In a small servo's gear train, this compound gear passes torque from a fast pinion to the output wheel. Datum: its axis and lower end, mm.

1. Runs free on a fixed ⌀1.2 pin. Another gear supports it at 0; a ⌀3.1 case boss hangs down to 6.8.
2. Input on one side: 9-tooth pinion, module 0.35, 25 degrees, shift +0.3, centres 7.2, from 4.2 to 7.35. Reduction about 3.6.
3. Output on the opposite side: 25-tooth wheel, module 0.5, 25 degrees, shift -0.2, centres 8.75, from 0 to 4.2. Its hub above is ⌀5.5. Reduction 2.5.
4. On the input axis, a ⌀7.9 bell turns below 3.8.
5. It carries 0.14 N m at stall and turns at up to 275 rpm, greased.
6. The room is 13.6 wide and ends at 7.7.

Make 200,000 a year, light enough for a 25 g servo.

Both tooth rows must run true to one bore, so I mould them together in PA6-GF30, in the same half of the tool.

Ten teeth below and 32 above give the two reductions. The pinion is shifted +0.2 for thicker roots. It is 4.55 long, which lifts the wheel 0.35 clear of the output wheel beneath it. The wheel is ⌀11.7 over its tips and passes the output's hub with about 0.15 to spare. A 2.8 mm face takes the 25 N of the input mesh.

The case boss hangs lower than the top of the wheel, so I sink a ⌀5 dish 0.7 deep. That leaves 0.15 of end float. The bore is ⌀1.23, for 0.03 play, with a flare below where the pin enters. Three gates sit in a ring outside the dish, on a face that touches nothing.

The part in FreeCAD (millimetres):

```python
"""Third gear. It rides on the first gear, with its wheel over the output wheel"""

import math
import FreeCAD as App
import Part
from FreeCAD import Vector

LEAD_IN = 0.3


class Stage:
    def __init__(self, module, pinion, wheel, pressure_angle, shift, centres):
        self.module = module
        self.pinion = pinion
        self.wheel = wheel
        self.pressure_angle = pressure_angle
        self.shift = shift
        self.centres = centres


PIN_CENTRES, OUTPUT_CENTRES = 7.2, 8.75
STAGE_3 = Stage(0.35, 9, 32, 25, 0.3, PIN_CENTRES)  # stout teeth: 25 N and 58 MPa in the root at stall
STAGE_4 = Stage(0.5, 10, 25, 25, 0.2, OUTPUT_CENTRES)  # 53 N and 59 MPa at stall
PINION_ADDENDUM, WHEEL_ADDENDUM, THINNING = 0.9, 1, 0.04  # in modules
RUN_PLAY = 0.03  # gear bores and seat, moulded on ground cores to 0.01; with the teeth, under 2 degrees of play at the horn
FACE_GAP = 0.35
THIRD_FACE = 2.8
OUTPUT_FACE = 4.2
BORE_FLARE = 0.2
THIRD_H = OUTPUT_FACE + FACE_GAP + THIRD_FACE
THIRD_DISH_D = 5
THIRD_DISH_H = 0.7
MIDDLE_PIN_D = 1.2
TO_LEAD, TO_MOTOR = 0, 180


def polar(radius, angle):
    return Vector(radius * math.cos(angle), radius * math.sin(angle), 0)


def count_and_shift(stage, pinion):
    if pinion:
        return stage.pinion, stage.shift
    return stage.wheel, stage.centres / stage.module - (stage.pinion + stage.wheel) / 2 - stage.shift


def tip_radius(stage, pinion=False):
    count, shift = count_and_shift(stage, pinion)
    return stage.module * (count / 2 + shift + (PINION_ADDENDUM if pinion else WHEEL_ADDENDUM))


def root_blend(base, root, half_gap):
    """The involute's roll angle at which a full-round root runs into it without a corner; half_gap is an angle on the base circle."""
    radius = base - root
    for _ in range(20):
        roll = math.sqrt(max(((root + radius) / base) ** 2 - 1, 0))
        radius = base * (half_gap + roll - math.atan(roll))
    return roll - radius / base


def spline(points):
    curve = Part.BSplineCurve()
    curve.interpolate(points)
    return curve.toShape()


def teeth(stage, z, mate, pinion=False):
    """Involute teeth with round roots; a pinion's flanks run down to its base circle.
    Toward its mate, at that angle from x, a wheel has a tooth and a pinion a gap."""
    module = stage.module
    count, shift = count_and_shift(stage, pinion)
    pressure, pitch = math.radians(stage.pressure_angle), 2 * math.pi / count
    base = module * count / 2 * math.cos(pressure)
    tip, root = tip_radius(stage, pinion), module * (count / 2 + shift - 1.25)
    half_at_base = (math.pi / 2 + 2 * shift * math.tan(pressure) - THINNING) / count + math.tan(pressure) - pressure
    first = 0 if pinion else root_blend(base, root, pitch / 2 - half_at_base)
    foot, last = base * math.hypot(1, first), math.sqrt((tip / base) ** 2 - 1)
    rolls = [first + (last - first) * k / 4 for k in range(5)]
    flank = [(base * math.hypot(1, t), half_at_base - t + math.atan(t)) for t in rolls]
    rising, falling = ([polar(r, way * half) for r, half in flank] for way in (-1, 1))
    tooth = [
        spline(rising),
        Part.Arc(rising[-1], Vector(tip, 0, 0), falling[-1]).toShape(),
        spline(falling),
        Part.Arc(falling[0], polar(root, pitch / 2), polar(foot, pitch - flank[0][1])).toShape(),
    ]
    angles = [mate + 360 / count * (k + 0.5 * pinion) for k in range(count)]
    outline = Part.Wire([edge.rotated(Vector(0, 0, 0), Vector(0, 0, 1), angle) for angle in angles for edge in tooth])
    return Part.Face(outline).translated(Vector(0, 0, z))


def gear_bore(pin_d, mouth, end):
    """The running bore of a compound gear, with a lead-in at the mouth that the pin enters"""
    r, way = (pin_d + RUN_PLAY) / 2, math.copysign(1, end - mouth)
    profile = Part.makePolygon([
        Vector(0, 0, mouth),
        Vector(r + BORE_FLARE, 0, mouth),
        Vector(r, 0, mouth + way * LEAD_IN),
        Vector(r, 0, end),
        Vector(0, 0, end),
        Vector(0, 0, mouth),
    ])
    return Part.Face(profile).revolve(Vector(0, 0, 0), Vector(0, 0, 1), 360)


pinion = teeth(STAGE_4, 0, TO_LEAD, pinion=True).extrude(Vector(0, 0, THIRD_H - THIRD_FACE))
wheel = teeth(STAGE_3, THIRD_H - THIRD_FACE, TO_MOTOR).extrude(Vector(0, 0, THIRD_FACE))
gear = pinion.fuse(wheel).removeSplitter()

dish_r = THIRD_DISH_D / 2
dish = Part.makeCone(
    dish_r,
    dish_r - THIRD_DISH_H * math.tan(math.radians(30)),
    THIRD_DISH_H,
    Vector(0, 0, THIRD_H),
    Vector(0, 0, -1),
)
gear = gear.cut(dish)
gear = gear.cut(gear_bore(MIDDLE_PIN_D, 0, THIRD_H))

result = gear
Part.show(result)
```
